An oven's lower heater is drawn out through a slot in the rear shield. The insulation that plugs the slot must come out with it.

- The slot is 424 wide and 24 high.
- The heater's two legs run through it at mid-height, 50 mm apart; each is 6.6 mm in diameter.
- A flange behind and a keeper plate in front, both already fixed to the heater, leave 24 mm between them. Nothing can be threaded over the legs' ends.
- Three identical pieces fill that depth: 120,000 a year.
- The cavity in front reaches 480 °C, and no gap wider than 1.5 mm may run straight through the plug beside the legs.

Since the legs' ends are closed off, each piece has to go on from the side. It is a strip of glass-fibre felt, 424 x 24 x 8, with two open slots that slip over the legs.

The slots are 8 wide for a 6.6 mm leg and run 16 mm deep, just past the leg's underside. That leaves 8 mm of felt below them to hold the strip together.

An open slot alone would leave a path for heat above each leg. So the three strips go on from below, above and below in turn, and the solid part of each covers its neighbour's slots, but for the small play round the legs. The slots are symmetrical about the middle, so one shape serves all three. A steel-rule die cuts it from 550 °C felt.

CAD program (OpenSCAD, mm):

```openscad
// Hatch insulation.

$fn = 96;

LEG_X = 25;
MAT_T = 12;
HATCH = [424, 2 * MAT_T];
HATCH_T = 8;  // the bake element draws out through it

length = HATCH[0];
high = HATCH[1];
r = HATCH_T / 2;
depth = high / 2 + r;
fillet_r = 3;
eps = 0.01;

// Slot open at the +Y edge, with rounded corners at its inner end
module notch() {
    hull() {
        for (x = [-1, 1] * (r - fillet_r))
            translate([x, high / 2 - depth + fillet_r])
                circle(r = fillet_r);
        translate([-r, high / 2 - depth + fillet_r])
            square([2 * r, depth - fillet_r + eps]);
    }
}

linear_extrude(height = HATCH_T)
    difference() {
        square([length, high], center = true);
        for (x = [-LEG_X, LEG_X])
            translate([x, 0])
                notch();
    }
```
